Front bumper for an indoor cleaning robot: it wraps the nose and both flanks, and carries an air-filled safety edge on its outside.

Datum: centreline, y forward, z from the floor.
- It rests on the floor plate's top at z = 160, with M5 threads at x ±278, y 135; x ±256, y 295; x ±120, y 402.
- The edge is 30 mm high: from z 36 in front, from z 60 along the flanks. Its 4 mm lead enters at x 60, z 51.
- A steel rail behind it, z 78 to 84, runs from x ±290, y 292 round to y 442 in front, and takes a push of 700 N.
- Brushes 46 mm high are slid out sideways under the flanks, between y 110 and 340.
- A laser scanner looks out above z = 166.
- A castor turns behind the nose: its wheel, up to z 75, sweeps a radius of 63 about x 0, y 380.
- Width at most 660, front at most y 460, without the edge.

Wet floors and knocks. 2,000 a year.

A large curved shell that takes knocks suits ABS, injection-moulded with a 4 mm wall, and 6 mm low down in front. It is open below, and its sides lean inward going up, so it leaves the tool upward without slides.

The wall stands 1 mm off the rail at the flanks and 3 mm in front. A push bends it that far, and then the steel takes over, but only from y = 292 forward. Behind that the flank's wall hangs from its flange alone, 85 mm above the edge's middle, and yields at about 250 N. In front the safety edge lies below the rail, so there the wall still carries load over about 30 mm of height. At 4 mm it would be too weak for that: 700 N in the edge's middle, 27 mm under the rail, makes 18.9 Nm. From a table leg 40 mm wide this spreads over some 94 mm of wall, and would put 75 MPa into 4 mm of ABS, which yields at about 40. So the front wall is thickened outward to 6 mm, from the rim up to the step at z = 116, and thins to 4 mm round the corners to the flanks. That brings the stress down to 34 MPa, and the front to y = 453.

The top turns inward as a flange on the floor plate and ends at z = 164, under the scanner's view. Six holes of 8.5 mm take 7 mm sleeves: the tool allows for the shrinkage of a part 638 mm wide, the slack absorbs its scatter, and the screws tighten on metal.

The lower rim is at z = 36 in front. From y = 348 back it is raised to 60, which leaves 14 mm over a brush. The edge's lead gets a drilled 6 mm hole.

CAD program (CadQuery, mm):

```python
"""Bumper."""

import math
import cadquery as cq

SIDES = (-1, 1)
WIDE_HOLE = 8.5


def slope(degrees):
    return math.tan(math.radians(degrees))


WALL = 4
DRAFT = 1.5
WAIST_Y = 80  # the body is widest here
BUMPER = [(36, 319, 451), (116, 317, 448), (120, 314, 444), (150, 312, 441), (164, 303, 429)]
BUMPER_FOOT = [(124, 60), (348, 60), (392, 36), (540, 36)]  # y, z: on each flank a brush, 46 high, slides out under it
FLANK_STEP_Z, FLANK_STEP_Y, BUMPER_SEAM_Y = 142, 300, 356  # the step rises along the flanks
BUMPER_REAR_Y, EDGE_HIGH = 104, 30
NOSE_OUT = 2.2  # from the rim up to the step the front wall is so much thicker, outward: 6 in all, for a push on the safety edge under the rail
EDGE_LEAD_D, EDGE_LEAD = 6, (60, BUMPER[0][2] + NOSE_OUT - 1, BUMPER[0][0] + EDGE_HIGH / 2)  # the safety edge's lead comes through the bumper here
BUMPER_SCREWS = [(s * x, y) for s in SIDES for x, y in ((278, 135), (256, 295), (120, 402))]


def quarter(a, b, n, lean=0.0, steps=8):
    """Even points on a quarter of a superellipse, from (a, 0) to (0, b). The lean gives draft at its first end."""
    fine = []
    for k in range(401):
        c, s = (abs(f(k * math.pi / 800)) ** (2 / n) for f in (math.cos, math.sin))
        fine.append(cq.Vector((a - lean * b * s) * c * (k < 400), b * s, 0))
    run = [0.0]
    for p, q in zip(fine, fine[1:]):
        run.append(run[-1] + (q - p).Length)
    points = [fine[0]]
    for k in range(1, steps):
        s = run[-1] * k / steps
        i = max(j for j, r in enumerate(run) if r <= s)
        points.append(fine[i] + (fine[i + 1] - fine[i]) * ((s - run[i]) / (run[i + 1] - run[i])))
    return [*points, fine[-1]]


def half_ring(points, first, last):
    """A curve through even points with its end directions, closed by a chord."""
    ways = [
        cq.Vector(*first).normalized() * (points[1] - points[0]).Length,
        cq.Vector(*last).normalized() * (points[-1] - points[-2]).Length,
    ]
    curve = cq.Edge.makeSpline(points, tangents=ways, parameters=[float(i) for i in range(len(points))], scale=False)
    return cq.Wire.assembleEdges([curve, cq.Edge.makeLine(points[-1], points[0])])


def section(z, half, front, n=3.3, inset=0.0):
    """The front half of the body's outline at height z, with draft toward the front."""
    lean = slope(DRAFT)
    q = quarter(half - inset, front - WAIST_Y - inset, n, lean)
    points = [cq.Vector(s * p.x, WAIST_Y + p.y, z) for s, ps in ((1, q), (-1, q[-2::-1])) for p in ps]
    return half_ring(points, (-lean, 1, 0), (-lean, -1, 0))


def pocket(floor, w, h, r, deep, draft):
    """The room of a drafted pocket that stands on its floor."""
    g = deep * slope(draft)
    low = cq.Sketch().rect(w, h).vertices().fillet(r)
    high = cq.Sketch().rect(w + 2 * g, h + 2 * g).vertices().fillet(r + g)
    return (
        cq.Workplane("XY")
        .placeSketch(low, high.moved(cq.Location(cq.Vector(0, 0, deep))))
        .loft(ruled=True)
        .translate(floor)
    )


def across(points, half=400):
    """A prism across the robot, from corners (y, z)."""
    return cq.Workplane("YZ").polyline(points).close().extrude(half, both=True)


def tiers(rows, inset):
    """Half a body of straight tiers through rows (z, half width, far y); with inset, the room in it, open below."""
    rings = []
    for k, (z, half, far) in enumerate(rows):
        last = k == len(rows) - 1
        drop = inset * (1 if last else 0.5)
        rings.append(section(z - drop, half, far, inset=inset * (0.45 if last else 0.95)))
    return cq.Workplane(obj=cq.Solid.makeLoft(rings, True))


top = BUMPER[-1][0]
rows = [(BUMPER[0][0] - 8, *BUMPER[0][1:]), *BUMPER[1:]]
(step, half, front), (_, thin, back) = BUMPER[1:3]
flank = [
    (step - 14, half - 0.4, front - 0.4),
    (FLANK_STEP_Z - 4, half - 1.2, front - 1.2),
    (FLANK_STEP_Z + 2, thin - 4, back - 4),
]
outer = [(z, x, y + NOSE_OUT * (z <= step)) for z, x, y in rows]  # the room keeps to the plain rows, clear of rail and castor


def body(tier, inset):
    """The tiers with the raised step along their flanks."""
    end = FLANK_STEP_Y - inset
    reach = across([(85, step - 8), (end + 40, step - 8), (end - 10, top), (85, top)])
    return tiers(tier, inset).union(tiers(flank, inset).intersect(reach, clean=False), clean=False)


seams = across([
    (BUMPER_SEAM_Y, 20),
    (BUMPER_SEAM_Y + 1.2, 20),
    (BUMPER_SEAM_Y + 1.2, step + 2),
    (BUMPER_SEAM_Y, step + 2),
]).cut(tiers(outer, 0.5), clean=False)
keep = across([
    (BUMPER_REAR_Y - 14, top + 30),
    (BUMPER_REAR_Y - 14, top - 14),
    (BUMPER_REAR_Y + 16, 100),
    *BUMPER_FOOT,
    (540, top + 30),
])
mouth = pocket((0, 190, top - 8), 532, 408, 180, 20, 2).union(pocket((0, 100, top - 7), 532, 200, 5, 20, 2))
holes = cq.Workplane("XY", origin=(0, 0, top - 6)).pushPoints(BUMPER_SCREWS).circle(WIDE_HOLE / 2).extrude(8)
lead = cq.Workplane("XZ", origin=EDGE_LEAD).workplane(offset=-2).circle(EDGE_LEAD_D / 2).extrude(10)

# A moulded shell: its outer body less its windows and its room, as far as it lies on its side of the parting.
bumper = (
    body(outer, 0)
    .cut(seams)
    .cut(mouth)
    .cut(holes)
    .intersect(keep)
    .cut(body(rows, WALL))
    .cut(lead)
)

result = bumper
```
